The housing of an air gripper for 70 kg parts. Datum: middle of its back face, x forward, y along the jaws' travel, z up.

- Back: a hub 172 × 90 mm, with M8 threads at y = ±68, z = ±35 and 6 mm dowels at y = ±80.
- Inside: an oval piston for a 140 × 70 mm bore, 24 mm long over its 30 mm round bosses (7 mm behind the 12 mm plate, 5 mm in front), 20 mm stroke, behind it an 8 mm lid with a flange of 145.6 × 75.6 × 2 mm at its back. A 14 mm rod leads forward and needs a seal.
- Two T-shaped jaw slides cross at x = 59 to 75, 42 mm high, with a 28 mm neck forward. They run on 1 mm strips glued in with 0.1 mm of epoxy.
- Each jaw grips with up to 1.75 kN at x = 247.
- Front: a stop plate with M4 screws at y = ±26, z = ±19.5.
- Air: 0.7 MPa at most, two G1/8 ports on top.
- 120 a year.

Cylinder and slideway share one 6061 block, 101 × 172 × 90 mm, so they stay in line. It is milled: the bore is open at the back and the T-slot at both sides, so cutters reach everything.

The bore is 52 mm deep, for lid, piston and stroke. Above it 10 mm of wall remains, with 0.5 × 0.7 × (70/10)² = 17 MPa of bending. The slot is 18.2 mm wide, for 16 mm slides, two strips and the glue. The 5.9 mm wall between bore and slot holds the rod's seal groove.

Each jaw's grip tips its slide with 1.75 kN × 0.18 m = 315 N m, so the lips in front are 25 mm thick. The ports open at x = 13 and 49, just beyond the piston's two end positions. Long M8 bolts enter from the front with sunk heads. The front edges are bevelled, and two 3 × 4 mm grooves run along the top, where the wall hardly bends.

The model, in FreeCAD:

```python
"""Gripper body. Here x counts from the wrist's axis, 109 mm behind the back face; y and z are the brief's."""

import FreeCAD as App
import Part
from FreeCAD import Vector

FORE, AFT, UP = Vector(1, 0, 0), Vector(-1, 0, 0), Vector(0, 0, 1)
BOTH = (-1, 1)
PITCH = {3: 0.5, 4: 0.7, 5: 0.8, 6: 1, 8: 1.25, 10: 1.5, 12: 1.75}
CLEAR = {3: 3.4, 4: 4.5, 5: 5.5, 6: 6.6, 8: 9, 10: 11}
G18 = (9.728, 0.907)
LEAD = 0.5  # lead-in chamfer
SLIP = 0.02
BODY_X, BODY_W, BODY_Z, BODY_BEVEL = (109, 210), 86, 45, (181, 26)
BODY_BOLT, BODY_BOLT_X, BODY_DOWEL_Y = (68, 35), 173, 80
SENSOR_SLOT = (21, 3, 4)  # y, width, depth
PORTS = ((122, -36), (158, 36))
OVAL = (140, 70)
OVAL_END_X = 161
OVAL_LEAD = 0.8
LID_FLANGE = (3, 2)
ROD_D = 14
ROD_GROOVE = (17.3, 2.6)
SLOT_X = (168, 184)
SLOT_Z = (21, 14)
LINER_T, BOND_LINE = 1, 0.1
LINED_X = (SLOT_X[0] - LINER_T - BOND_LINE, SLOT_X[1] + LINER_T + BOND_LINE)
BODY_BOLTS = [Vector(BODY_X[1], a * BODY_BOLT[0], b * BODY_BOLT[1]) for a in BOTH for b in BOTH]
BODY_DOWELS = [Vector(BODY_X[0], s * BODY_DOWEL_Y, 0) for s in BOTH]
BODY_PORTS = [Vector(x, y, BODY_Z) for x, y in PORTS]
STOP_SCREWS = [Vector(BODY_X[1], a * 26, b * 19.5) for a in BOTH for b in BOTH]


def hole(shape, places, facing, d, depth, lead=0):
    """Drills holes whose mouths face the given way."""
    shape = shape.cut([Part.makeCylinder(d / 2, depth, p - facing * depth, facing) for p in places])
    if lead:
        shape = shape.cut([Part.makeCone(d / 2, d / 2 + lead, lead, p - facing * lead, facing) for p in places])
    return shape


def tapped(shape, places, facing, d, depth, pitch=None):
    """A blind thread, drilled three pitches deeper."""
    pitch = pitch or PITCH[d]
    shape = hole(shape, places, facing, d, depth)
    return hole(shape, places, facing, round(d - pitch, 1), depth + 3 * pitch)


def block(x, y, z):
    """A box between two values on each axis; one value stands for -value to +value."""
    x, y, z = (v if isinstance(v, tuple) else (-v, v) for v in (x, y, z))
    return Part.makeBox(x[1] - x[0], y[1] - y[0], z[1] - z[0], Vector(x[0], y[0], z[0]))


def across(corners, half_w):
    """Extrudes a side view (x, z) to both sides."""
    points = [Vector(x, -half_w, z) for x, z in corners]
    face = Part.Face(Part.makePolygon(points + points[:1]))
    return face.extrude(Vector(0, 2 * half_w, 0))


def oval(x, grow=0):
    """The gripper's bore from one x to another, grown so much a side."""
    c = (OVAL[0] - OVAL[1]) / 2
    r = OVAL[1] / 2 + grow
    start = x[0]
    wire = Part.Wire([
        Part.LineSegment(Vector(start, -c, r), Vector(start, c, r)).toShape(),
        Part.Arc(Vector(start, c, r), Vector(start, c + r, 0), Vector(start, c, -r)).toShape(),
        Part.LineSegment(Vector(start, c, -r), Vector(start, -c, -r)).toShape(),
        Part.Arc(Vector(start, -c, -r), Vector(start, -c - r, 0), Vector(start, -c, r)).toShape(),
    ])
    return Part.Face(wire).extrude(Vector(x[1] - x[0], 0, 0))


ROD_SEAL_X = (OVAL_END_X + LINED_X[0] - ROD_GROOVE[1]) / 2

back, front = BODY_X
part = across([(back, -BODY_Z), (BODY_BEVEL[0], -BODY_Z), (front, -BODY_BEVEL[1]), (front, BODY_BEVEL[1]), (BODY_BEVEL[0], BODY_Z), (back, BODY_Z)], BODY_W)
part = part.cut(block(LINED_X, BODY_W, SLOT_Z[0]))
part = part.cut(block((SLOT_X[0], front), BODY_W, SLOT_Z[1]))
part = part.cut(oval((back, OVAL_END_X)))
part = part.cut(oval((back, back + LID_FLANGE[1]), LID_FLANGE[0]))

# the bore's rim on the lid's ledge
ledge_x = back + LID_FLANGE[1]
rim = [
    e for e in part.Edges
    if all(abs(v.X - ledge_x) < 1e-3 and abs(abs(v.Z) - OVAL[1] / 2) < 1e-3 for v in e.Vertexes)
]
part = part.makeChamfer(OVAL_LEAD, rim)

part = hole(part, [Vector(OVAL_END_X, 0, 0)], AFT, ROD_D + 0.1, SLOT_X[0] - OVAL_END_X)
part = hole(part, [Vector(ROD_SEAL_X, 0, 0)], AFT, *ROD_GROOVE)
part = hole(part, BODY_BOLTS, FORE, CLEAR[8], front - back)
part = hole(part, BODY_BOLTS, FORE, 14, front - BODY_BOLT_X)
part = hole(part, BODY_DOWELS, AFT, 6 + SLIP, 11, LEAD)
part = hole(part, BODY_PORTS, UP, G18[0], 7)  # G1/8 to ISO 228
part = hole(part, BODY_PORTS, UP, 8.8, 8.5)
part = hole(part, BODY_PORTS, UP, 3, 14)
part = tapped(part, STOP_SCREWS, FORE, 4, 11)
y, width, depth = SENSOR_SLOT
for s in BOTH:
    part = part.cut(block(BODY_X, (s * y - width / 2, s * y + width / 2), (BODY_Z - depth, BODY_Z)))

result = part.removeSplitter()
Part.show(result)
```
